- Closes the top of a furnace cabinet and carries its exhaust stack. 20 a year.
- Datum: the centre of the frame's top, which is 1,372 × 508 mm. The front is at −y.
- Frame: welded and painted, with M5 threads in rails at y = ±234, nine along each, 137.2 mm apart about the centre.
- Another cabinet starts at x = +686.
- The front cover ends 100 mm below the finished roof, and the rear panel 41 mm below it. Both gaps need closing.
- Stack at the centre, bore 147 mm. Six M5 screws come from above on a 176 mm circle, the first at 30°. About 6 kg with its flange.
- M4 screws from below at (96, 115), (196, 115), (410, 137), (510, 137) and (−136, 201).
- Cables: two thin wires, 4 mm together, through a 16 mm hole at (146, 115), and a grommet for a 10 mm hole at (614, 137).
- Three hose spigots of 6 mm at x = 116, 146 and 176, y = 87.
- Warm air beneath.

One sheet of 304, 1.5 mm thick, is laser cut with all its holes and then folded twice along its length. No special tool is needed.

The two folds do the closing. The front one hangs 98 mm and stops 2 mm above the cover. The rear one hangs 40 mm and stops 1 mm above the panel. They also stiffen the long edges. The right end stops 2 mm short of the next cabinet, so the roof lifts off by itself.

The folds stand 510 mm apart inside, which leaves 1 mm of play on each side of the frame. With only the frame's own 508 mm between them, its paint or a slight error in its welding can keep the roof from seating.

The stack's screws come from above, where nobody can hold a nut below, so its six holes are 6.4 mm for pressed-in M5 nuts. These must be of hardened stainless steel, as softer ones don't bite into 304. The frame's screws get 5.5 mm clearance holes. The stack's opening matches its 147 mm bore and leaves no step in the flow. The hose spigots pass through 8 mm holes.

CAD program (OpenSCAD, mm):

```openscad
// Roof cap. The origin is over the centre of the frame, on the cap's upper face, 1.5 above the frame's top. The front is at -y.

$fn = 96;

FURNACE_L = 1372;
DEPTH = 508;
FACE = DEPTH / 2;
MID_X = FURNACE_L / 2;
SKIN = 1.5;  // covers
PLAY = 1;  // between the frame and each fold, for paint and welding errors
CLEAR_4 = 4.5;
CLEAR_5 = 5.5;
CLINCH_5 = 6.4;  // shank
BAR = 40;
RAIL_Y = FACE - BAR / 2;
FASCIA_H = 98;
ROOF_SCREWS = 9;
RISER = [1300, 194];  // only its x is used, for the grommet; from the frame's left end
STACK_D = 150;
STACK_FOOT = 196;
SIGNAL_Y = 137;
SMALL_GROMMET = 10;
PRESSURE_PORTS = [for (x = [-30, 0, 30]) [x, -28]];
PRESSURE_PORT_HOLE = 8;
GAS_Y = 201;
SWITCH_LEAD_HOLE = 16;
eps = 0.1;

function pair(length) = [for (side = [-1, 1]) [side * length / 2, 0]];

function ring(d, count, start = 0) =
    [for (k = [0 : count - 1]) d / 2 * [cos(start + 360 * k / count), sin(start + 360 * k / count)]];

// Places on the roof, from the centre of the frame
ROOF_SEATS = [for (side = [-1, 1], k = [1 : ROOF_SCREWS])
    [FURNACE_L * k / (ROOF_SCREWS + 1) - MID_X, side * RAIL_Y]];
STACK_HOLES = ring(STACK_FOOT - 20, 6, 30);
SWITCH_BOX_AT = [832 - MID_X, 115];
SIGNAL_BOX_AT = [1146 - MID_X, SIGNAL_Y];
LINE_CLIP_AT = [550 - MID_X, GAS_Y];
ROOF_UNIT_HOLES = pair(100);
ROOF_UNIT_SEATS = concat(
    [for (at = [SWITCH_BOX_AT, SIGNAL_BOX_AT], p = ROOF_UNIT_HOLES) at + p],
    [LINE_CLIP_AT]
);
ROOF_GROMMET = [RISER[0] - MID_X, SIGNAL_Y];
PRESSURE_PORT_AT = [for (p = PRESSURE_PORTS) SWITCH_BOX_AT + p];

// Upright section with round upper corners
module arch(half, top, bottom, r) {
    hull() {
        for (side = [-1, 1])
            translate([side * (half - r), top - r])
                circle(r);
        translate([-half, bottom])
            square([2 * half, 1]);
    }
}

// Sheet folded down at the back and, deeper, at the front; the inside radius is one thickness.
module folded_section() {
    out = FACE + PLAY + SKIN;
    difference() {
        arch(out, 0, -FASCIA_H, 2 * SKIN);
        arch(out - SKIN, -SKIN, -FASCIA_H - eps, SKIN);
        translate([0, -FASCIA_H - eps])
            square([out + eps, FASCIA_H - BAR + eps]);
    }
}

// Holes through the top sheet
module drill(points, d) {
    for (p = points)
        translate([p[0], p[1], -SKIN - eps])
            cylinder(d = d, h = SKIN + 2 * eps);
}

module roof_cap() {
    difference() {
        translate([-MID_X, 0, 0])
            rotate([90, 0, 90])
                linear_extrude(FURNACE_L - 2)
                    folded_section();
        drill([[0, 0]], STACK_D - 2 * SKIN);
        drill(ROOF_SEATS, CLEAR_5);
        drill(STACK_HOLES, CLINCH_5);
        drill(ROOF_UNIT_SEATS, CLEAR_4);
        drill([ROOF_GROMMET], SMALL_GROMMET);
        drill([SWITCH_BOX_AT], SWITCH_LEAD_HOLE);
        drill(PRESSURE_PORT_AT, PRESSURE_PORT_HOLE);
    }
}

roof_cap();
```
